Design the bladed rotor of a levitated turbomolecular pump. It also carries a carbon drag tube. Heights are in mm from the shaft's top face, up positive.

- Steel shaft: recess 16 × 8 deep, M8 thread below; 3 mm pin at radius 11.5, 8 proud.
- Fixed column inside: 70 across up to −24, tapering to 56 at −17, then up to −2.5.
- Tube: 100 × 96, bonded on, top at −47. It turns in a fixed bore of 100.8 that reaches up to −46.
- Fixed vane rings, split and fitted afterwards, start at −44, −35.5, −27, −18.5 (bore 87, height 2.4); −10, 1 (72, 3.7); 12, 29 (42, 5.8). Bore round the blades: 121.5.
- Top limit: 50.
- At least 300 l/s of nitrogen through an inlet screen.
- 58,800 rpm, clockwise from the inlet; up to 120 °C, high vacuum. Landing moves the blades 0.2.
- Balance trimmed and rotor drawn off from above.
- 1,000 a year.

Joints between discs would add imbalance, and the split vane rings allow a single piece. It is turned from 7075-T6 and its blades are milled on five axes. A top blade's section changes little along its length, so it sees about 2810 · 6158² · (0.06² − 0.02²) / 2 = 170 MPa at its root, against 420 yield when briefly at 120 °C. Long heat softens 7075-T6: after 10,000 hours handbooks give 448 at 100 °C but 186 at 150 °C, so roughly 340 at 120 °C. I estimate 290 at the root corners, still to be tested. That leaves about 15% in a rotor that stays so hot, and its creep must be tested too.

Two inlet rows of 14 blades reach from a 40 mm hub to 120 mm tips: 100 cm² · 11.8 l/s per cm² · 0.32 captured ≈ 380 l/s before the screen. They twist from 57° to 24°, because the tips move three times as fast as the roots. Below are two rows of 32 and four of 30. The narrowest root channels, 6.3, 3.1 and 3.2 mm, pass ball cutters of 6, 3 and 3.

The 73 mm bell clears the column by 1.5 mm. Its 16.02 mm pilot sits inside the steel shaft, so heat tightens the joint. In the hub's top, twelve M2.5 holes take balance screws and an M20 × 1.5 thread takes the puller.

The part in CadQuery (millimetres):

```python
"""Rotor, inlet end up. Its z = 0 lies 57 below the shaft's top face.

Sizes that end in _Z are heights above the pump's floor, where the shaft's top face is at 182.
"""

import math

import cadquery as cq

PITCH = {2.5: 0.45, 3: 0.5, 4: 0.7, 5: 0.8, 8: 1.25}  # metric coarse threads
CLEAR = {2.5: 2.9, 3: 3.4, 4: 4.5, 5: 5.5, 8: 9}
TAP = {"cooler": 7, "port": 9.5, "casing": 10, "column": 7.5, "block": 12.5, "cover": 9.5,  # thread depths
       "upper retainer": 6.5, "lower retainer": 4.5, "board": 6.5, "rotor": 11, "balance": 6}
EDGE = 0.5


class Stage:
    def __init__(self, pitch, hub, blades, blade_angles, blade_h, blade_t):
        self.pitch, self.hub, self.blades = pitch, hub, blades
        self.blade_angles, self.blade_h, self.blade_t = blade_angles, blade_h, blade_t


LOWER = Stage(pitch=8.5, hub=85, blades=30, blade_angles=(26, 17), blade_h=4, blade_t=(0.7, 0.5))
MIDDLE = Stage(pitch=11, hub=70, blades=32, blade_angles=(34, 19), blade_h=5, blade_t=(0.7, 0.5))
UPPER = Stage(pitch=17, hub=40, blades=14, blade_angles=(57, 24), blade_h=9, blade_t=(1.2, 0.5))
STAGES = [LOWER] * 4 + [MIDDLE] * 2 + [UPPER] * 2
STACK_Z, TIP_D, BLADE_GAP = 138, 120, 1  # 369 m/s at the tips; an inlet annulus of 100 cm2
STAGE_Z = [STACK_Z + sum(stage.pitch for stage in STAGES[:i]) for i in range(len(STAGES))]
ROTOR_Z, BELL_BORE, BELL_H, DOME_BORE, DOME_R, SEAT_Z, WEB_T = 125, 73, 35, 59, 2, 182, 12
PILOT_D = 16
PILOT_L = 7
PILOT_GRIP = 0.02
INDEX_R = 11.5
INDEX_D = 3
INDEX_PROUD = 8
PULLER_D, PULLER_PITCH, PULLER_L = 20, 1.5, 12  # a bolt in this thread bears on the slackened screw and lifts the bell
HUB_POCKET = PULLER_D - PULLER_PITCH
HUB_TRIM, TRIM_LAND_D, TRIM_LAND_H = (30 / 2, 0, 360, 12), 79, 3  # holes for balance screws above, a land to cut away below
SLEEVE_D = 100
SLEEVE_BORE = 96
SLEEVE_LAP = 10
BOND = 0.05
SEAT_LEAD = 1


def half_section(*corners):
    """The outline of a turned piece, as (diameter, height)."""
    points = [(d / 2, z) for d, z in corners]
    return cq.Sketch().polygon([*points, points[0]])


def tapped(body, pattern, size, depth):
    return (
        body.polarArray(*pattern).hole(size, depth)
        .polarArray(*pattern).hole(size - PITCH[size], depth + 2 * PITCH[size])
    )


def row_top(stage, z):
    """The upper face of a stage's blades, on the rotor."""
    return z + stage.pitch - BLADE_GAP - ROTOR_Z


def blade(stage):
    """Twisted and tapered. The upper edge leads: the rotor turns clockwise, seen from the inlet."""
    root, tip = stage.hub / 2, TIP_D / 2
    runs = [stage.blade_h / math.tan(math.radians(angle)) for angle in stage.blade_angles]
    sections = []
    for r in (root - 1, tip + 1):
        run, thick = [a + (b - a) * (r - root) / (tip - root) for a, b in (runs, stage.blade_t)]
        sections.append(
            cq.Workplane("YZ", origin=(r, 0, 0))
            .transformed(
                offset=(0, -stage.blade_h / 2, 0),
                rotate=(0, 0, -math.degrees(math.atan2(stage.blade_h, run))),
            )
            .rect(math.hypot(run, stage.blade_h), thick)
            .val()
        )
    envelope = cq.Workplane("XY").circle(tip).extrude(-stage.blade_h).rotate((0, 0, 0), (0, 0, 1), 180)
    return cq.Workplane(obj=cq.Solid.makeLoft(sections, True)).intersect(envelope).solids().val()


seat, deck, lap = SEAT_Z - ROTOR_Z, STACK_Z - BLADE_GAP - ROTOR_Z, SLEEVE_BORE - 2 * BOND
top = {stage: row_top(stage, z) for stage, z in zip(STAGES, STAGE_Z)}
blades = {stage: blade(stage) for stage in top}
pilot = PILOT_D + PILOT_GRIP

wall = (
    half_section(
        (BELL_BORE, -TRIM_LAND_H), (TRIM_LAND_D, -TRIM_LAND_H), (TRIM_LAND_D, 0),
        (lap, 0), (lap, SLEEVE_LAP), (SLEEVE_D, SLEEVE_LAP), (SLEEVE_D, deck),
        (LOWER.hub, deck), (LOWER.hub, top[LOWER]), (MIDDLE.hub, top[LOWER]), (MIDDLE.hub, top[MIDDLE]),
        (UPPER.hub, top[MIDDLE]), (UPPER.hub, top[UPPER]), (HUB_POCKET, top[UPPER]),
        (HUB_POCKET, seat + WEB_T), (CLEAR[8], seat + WEB_T), (CLEAR[8], seat - PILOT_L),
        (pilot - EDGE, seat - PILOT_L), (pilot, seat - PILOT_L + SEAT_LEAD), (pilot, seat),
        (DOME_BORE, seat), (DOME_BORE, BELL_H + (BELL_BORE - DOME_BORE) / 2), (BELL_BORE, BELL_H))
    .vertices(cq.selectors.NearestToPointSelector((DOME_BORE / 2, seat, 0)))
    .fillet(DOME_R)
)
rotor = cq.Workplane("XZ").placeSketch(wall).revolve(360, (0, 0, 0), (0, 1, 0))
rotor = (
    rotor.copyWorkplane(cq.Workplane("XY", origin=(0, 0, top[UPPER])))
    .pushPoints([(0, 0)])
    .hole(PULLER_D, PULLER_L)
)
rotor = tapped(rotor, HUB_TRIM, 2.5, TAP["balance"])
rotor = rotor.cut(
    cq.Workplane("XY", origin=(INDEX_R, 0, seat)).circle(INDEX_D / 2 + BOND).extrude(INDEX_PROUD + 1)
)
for stage, z in zip(STAGES, STAGE_Z):
    row = (
        cq.Workplane("XY", origin=(0, 0, row_top(stage, z)))
        .polarArray(0, 0, 360, stage.blades)
        .eachpoint(lambda place: blades[stage].moved(place), True)
    )
    rotor = rotor.union(row)

result = rotor
```
